A ball screw inside a pallet fork pulls a slider that works the lift. This part joins the screw's nut to the slider's two side bars, and must let the nut line itself up with the screw. 400 a year.

Datum: the screw's axis and the face on which the nut's flange bears.
- Nut: body 40 mm, flange 48 x 62 and 12 thick, with M6 x 25 screws on a 51 mm circle, at 45 degrees to the flats.
- Side bars: inner faces 24.5 to either side, 10 thick, with 20 mm bores whose axis crosses the screw's axis 20 from the datum face.
- The fork's floor lies 32 below the axis.
- Pull: 18.6 kN in work, 50 kN if the lift jams. The flange presses toward this part.

The nut must swivel, so the block has a journal on each side that turns in the bars. At 50 kN each takes 25 kN on 19.95 x 9.2 mm, up to the chamfer at its end, a pressure of 136 MPa, and bends at its root with about 157 MPa. Quenched and tempered 42CrMo4 bears both.

Block and journals are one piece, milled from flat bar. Beside the 40 mm bore only 4.2 mm of wall is left within the 48.4 mm width, too little to screw or press a separate pin into. The journals are then ground in line between centres, with 0.05 mm of play in the bars.

The block is 60 high, which leaves 2 mm over the floor, and 40 thick, with the journals in the middle. The pull presses the flange on, so the four M6 screws don't carry it; they keep the nut seated and stop it from turning. Their holes are 17 deep for 13 mm of screw.

CAD program (CadQuery, mm):

```python
"""Trunnion. The nut's flange presses on its face at z = 0. It pivots in the slider bars, so that the nut takes no moment."""

import cadquery as cq

RUN = 0.05
BAR_U = 24.5
BAR_T = 10
NUT_D = 40
NUT_CIRCLE = 51
TRUNNION = (2 * BAR_U - 0.6, 60, 40)
JOURNAL_D = 20

TRUNNION_HALF = BAR_U + BAR_T - 0.3

w, h, t = TRUNNION
journals = (
    cq.Workplane("YZ", origin=(0, 0, -t / 2))
    .circle((JOURNAL_D - RUN) / 2)
    .extrude(TRUNNION_HALF, both=True)
    .faces("<X or >X")
    .edges()
    .chamfer(0.5)
)
trunnion = (
    cq.Workplane("XY")
    .rect(w, h)
    .extrude(-t)
    .union(journals)
    .faces(">Z")
    .workplane(origin=(0, 0, 0))
    .hole(NUT_D)
    .faces(">Z")
    .edges("%CIRCLE")
    .chamfer(0.5)
    .faces(">Z")
    .workplane(origin=(0, 0, 0))
    .polarArray(NUT_CIRCLE / 2, 45, 360, 4)
    .hole(6, 17)
)

result = trunnion
```
